Thirty of these a year clamp the 3.5 mm sheathed cables of a prosthetic arm. At the wrist they work in facing pairs, stacked on a flat 12 mm wide, with neighbouring pairs 9.4 mm apart along the cable. On the electronics case each works alone against a plastic lug, which has a half-round groove 3.2 mm across. In both places a 2.2 mm tapping screw stands 5.5 mm to one side of the cable's centre. The screws are 19 mm long for a pair and 13 mm for a single one, and must reach 7 mm into the plastic beneath. The cable must not slip when tugged, and must be replaceable.

One shape has to serve both as half of a pair and alone, so the parting face runs through the cable's centre. Each jaw has half of a 3.2 mm groove, which squeezes the 3.5 mm sheath by 0.3 mm.

The jaw is milled from 6061 aluminium, 7.5 mm long, 12 mm wide and 6 mm high. Its length leaves 1.9 mm between neighbours, and its height makes both screw lengths come out right: 19 − 12 and 13 − 6 both leave 7 mm. A 2.4 mm plain hole passes the screw.

Outside the groove the face is set back by 1 mm. The jaw therefore touches its mate only on the screw's side, and the screw's force goes into that face and the cable, not into the outer edge. The gap also lets the cable be laid in from the side once the screw is slackened, without pulling its plug through.

The part in build123d (millimetres):

```python
"""Cable jaw."""

from itertools import pairwise
from typing import NamedTuple
from build123d import *

X = Vector(1, 0, 0)
Z = Vector(0, 0, 1)


class Hole(NamedTuple):
    """A hole from its mouth inward. thread, length: tapped so far; sink: countersink; counter: counterbore (d, depth)."""

    at: tuple
    along: Vector
    d: float
    depth: float
    thread: float = 0
    length: float = 0
    sink: float = 0
    counter: tuple = ()
    reamed: bool = False
    blind: bool = False


CABLE_D = 3.5
JAW = (7.5, 12, 6)
JAW_GROOVE_Y = 3
JAW_SCREW_Y = -2.5
JAW_LIP = 1
JAW_GROOVE_D = CABLE_D - 0.3  # it squeezes the cable's sheath
JAW_HOLE = Hole((0, JAW_SCREW_Y, JAW[2]), -Z, 2.4, JAW[2])


def drill(holes):
    """Sinks the holes into the part that is being built."""
    for h in holes:
        mouth = h.thread or h.d
        steps = [(h.sink / 2, -0.3), (h.sink / 2, 0), (mouth / 2, (h.sink - mouth) / 2)] if h.sink else [(mouth / 2, 0)]
        if h.counter:
            steps = [(h.counter[0] / 2, 0), (h.counter[0] / 2, h.counter[1]), (mouth / 2, h.counter[1])]
        if h.thread and h.blind:
            steps += [(mouth / 2, h.length), (h.d / 2, h.length)]
        steps += [((h.d if h.blind else mouth) / 2, h.depth), (0, h.depth)]
        half = Face(Wire.make_polygon([(r, 0, s) for r, s in [(0, steps[0][1]), *steps]]))
        add(Plane(h.at, z_dir=h.along) * Solid.revolve(half, 360, Axis.Z), mode=Mode.SUBTRACT)


def shape(points, radius=0):
    """A sketch through the points, with rounded corners."""
    with BuildSketch() as s:
        Polygon(*(points if sum(a[0] * b[1] - a[1] * b[0] for a, b in pairwise([*points, points[0]])) > 0 else points[::-1]), align=None)
        if radius:
            fillet(s.vertices(), radius)
    return s.sketch


def disc(d, centre=(0, 0)):
    with BuildSketch() as s, Locations(centre):
        Circle(d / 2)
    return s.sketch


def window(x0, x1, y0, y1, radius=0):
    return shape([(x0, y0), (x1, y0), (x1, y1), (x0, y1)], radius)


def along(sketch, x0, x1, mode=Mode.ADD):
    """Extrudes a sketch in y and z between two values of x."""
    return extrude(Plane.YZ.offset(x0) * sketch, x1 - x0, dir=X, mode=mode)


with BuildPart() as p:
    with BuildSketch() as side:
        add(window(-JAW[1] / 2, JAW[1] / 2, 0, JAW[2]))
        add(disc(JAW_GROOVE_D, (JAW_GROOVE_Y, 0)) + window(JAW_GROOVE_Y, JAW[1], 0, JAW_LIP), mode=Mode.SUBTRACT)
    along(side.sketch, -JAW[0] / 2, JAW[0] / 2)
    drill([JAW_HOLE])

result = p.part
```
